This pin is the hinge between a dredging crawler's body and one of the two arms that carry its working head.

- Body side: two lugs, each 10 mm thick, 57 mm apart inside, reamed to 25 mm in line.
- Arm side: an eye 50 mm wide, with a bronze bush of 25 mm bore reaching 20 mm in from each face. Over the bushes' flanges it measures 56 mm.
- Radial load at worst: 7.5 kN, as the head is raised. The arm swings 60°, slowly.
- Water, oil and grit.
- It must come out by hand tools from the lugs' outer faces, and must not wander.

Sixty a year.

Each bush passes 3.75 kN to the pin, 18.5 mm from the middle of its lug. That bends the pin by 69 N m, and at 25 mm diameter gives 69,000 / 1,520 = 45 MPa. The bushes carry 7,500 / (2 × 20 × 25) = 7.5 MPa, light for bronze. Stainless 304 is strong enough and doesn't rust fast in its bores.

The pin is turned from bar, with its head. The shank is 24.92 mm, which leaves 0.08 mm to slide in and turn. A 36 mm head, 6 mm thick, stops it at one lug. The shank is 77 mm long, flush with the far lug's outer face. An M8 thread, 18 mm deep, in that end takes a screw and a washer, which keep the pin from backing out. The arm has 1 mm of side play between the lugs, so it stays free. A 1 mm chamfer leads the pin through the bushes.

CAD program (CadQuery, mm):

```python
"""Pivot pin."""

import math
import cadquery as cq


def tan(a):
    return math.tan(math.radians(a))


PITCH = {3: 0.5, 5: 0.8, 6: 1, 8: 1.25, 10: 1.5, 12: 1.75, 16: 2}
ARM_SIZE = 50
PIN_D = 25
BUSH_FLANGE = (40, 3)
PIVOT_LUG_T = 10
FORK = ARM_SIZE + 2 * BUSH_FLANGE[1] + 1


def turned(points):
    """Half section (radius, z) revolved about z."""
    return cq.Workplane("XZ").polyline(points).close().revolve(360, (0, 0, 0), (0, 1, 0))


def tapped(d, depth):
    """A blind tapped hole, down from z = 0, with the drill's run-on and point."""
    pitch = PITCH[d]
    core, deep = round(d - pitch, 1 if d < 14 else 0) / 2, depth + 3 * pitch
    return turned([(0, 0), (d / 2, 0), (d / 2, -depth), (core, -depth), (core, -deep), (0, -deep - core * tan(20))])


PIN_LONG = FORK + 2 * PIVOT_LUG_T
PIVOT_PIN = [(0, -6), (17, -6), (18, -5), (18, 0), (PIN_D / 2 - 0.04, 0), (PIN_D / 2 - 0.04, PIN_LONG - 1), (PIN_D / 2 - 1.04, PIN_LONG), (0, PIN_LONG)]

result = turned(PIVOT_PIN).cut(tapped(8, 18).translate((0, 0, PIN_LONG)))
```
